- Sits between a bicycle brake's pad and the arm that carries it.
- One side: the end of a steel nut in the pad's back, 9 mm across, with rubber round it.
- Other side, 3.2 mm away: the flat of an aluminium arm (7075-T6), 13.5 mm wide with rounded edges, and cut through by a 5.3 mm slot.
- An M5 screw passes through arm, spacer and nut and is tightened to 8 N m, a clamp force of about 8 kN.
- The pad is turned and slid along the slot before tightening, and must not creep loose afterwards.
- Rain, grit, salt.
- 200,000 a year, two to a brake.

The slot takes away most of what a 9 mm nut could press on. Directly on the arm it would have 19 mm², and 8 kN would give over 400 MPa, close to what the arm can bear. The spacer widens that footprint. At 14.6 mm across it covers the arm's width and bears on about 72 mm², or some 110 MPa.

On the nut's side the contact is a ring from 5.3 to 9 mm, 41.5 mm², which sees 190 MPa. Aluminium 6061-T6 yields near 275 MPa, so it holds, and it weighs a third of steel.

The shape is a plain disc, 3.2 mm thick with a 5.3 mm bore and 0.3 mm chamfers. It is turned from bar, one face and then the other, and anodised.

CAD program (CadQuery, mm):

```python
"""Pad spacer."""

import cadquery as cq

M5_CLEAR = 5.3
SPACER_D = 14.6
SPACER_T = 3.2

result = (
    cq.Workplane("XY")
    .circle(SPACER_D / 2)
    .extrude(SPACER_T)
    .faces("<Z or >Z")
    .edges()
    .chamfer(0.3)
    .faces("<Z")
    .workplane()
    .hole(M5_CLEAR)
)
```
